In the front bracket of a motor, a 6209 bearing (45 x 85 x 19) must be held against its shoulder. This part does that from behind. Zero is the bearing's rear face.

The bracket's hub ends 0.2 mm short of that face and is 94 mm across. Four M4 screws come through it from the front, on a 94 mm circle at 45°, and end 6.3 mm behind zero. The hub also has two blind holes, 5.5 mm across, on the same circle at 15° and 195°. Bosses on its rim, 9 mm across at the hub's end, surround all six holes.

The bearing's outer ring reaches in to 74.6 mm; seal and inner ring must stay free. A 54 mm shaft collar turns inside. The winding begins 6 mm behind zero, outside a radius of 51.

The shaft pushes back with up to 490 N. The screws are tightened from the front, with the part hidden behind the bracket. Expect 100 °C and some grease. 10,000 a year.

Since the screws come from the far side, the plate itself must be the nut. I stamp it from 4 mm S355, which gives each M4 a thread as long as its diameter and leaves 2 mm to the winding.

Two pegs, 5 mm across and 2.2 high, are half-sheared in the same stamping. They drop into the hub's blind holes and hold the plate central and clocked while the screws find their threads, so no separate dowels are needed.

The 76 mm hole bears on the outer ring only. Because the hub stops 0.2 mm short, the screws press the plate onto the bearing and not onto the hub. Each screw carries 490 / 4 = 123 N of thrust, which is little for an M4. Lugs of 7.5 mm radius surround the threads and pegs, beyond the 104 mm disc. Zinc plating keeps rust out of the bearing.

The model, in CadQuery:

```python
"""Bearing keeper. Two half-sheared pegs centre and clock it on the bracket's hub."""

import cadquery as cq

KEEPER_CIRCLE = 94
KEEPER_D = 104
KEEPER_HOLE = 76
KEEPER_T = 4
PEG_D = 5
PEG_H = 2.2


def keeper_blank():
    lobes = (
        cq.Workplane("XY")
        .polarArray(KEEPER_CIRCLE / 2, 45, 360, 4)
        .circle(7.5)
        .extrude(KEEPER_T)
        .polarArray(KEEPER_CIRCLE / 2, 15, 360, 2)
        .circle(7.5)
        .extrude(KEEPER_T)
    )
    return (
        cq.Workplane("XY")
        .circle(KEEPER_D / 2)
        .extrude(KEEPER_T)
        .union(lobes)
        # the sharp corners where the lobes meet the rim
        .edges("|Z")
        .fillet(3)
        .faces(">Z")
        .workplane(origin=(0, 0, 0))
        .hole(KEEPER_HOLE)
    )


pegs = (
    cq.Workplane("XY")
    .polarArray(KEEPER_CIRCLE / 2, 15, 360, 2)
    .circle(PEG_D / 2)
    .extrude(-PEG_H)
)

keeper = (
    keeper_blank()
    .union(pegs)
    .cut(pegs.translate((0, 0, KEEPER_T)))
    .faces(">Z")
    .workplane(origin=(0, 0, 0))
    .polarArray(KEEPER_CIRCLE / 2, 45, 360, 4)
    .hole(4)
)

result = keeper
```
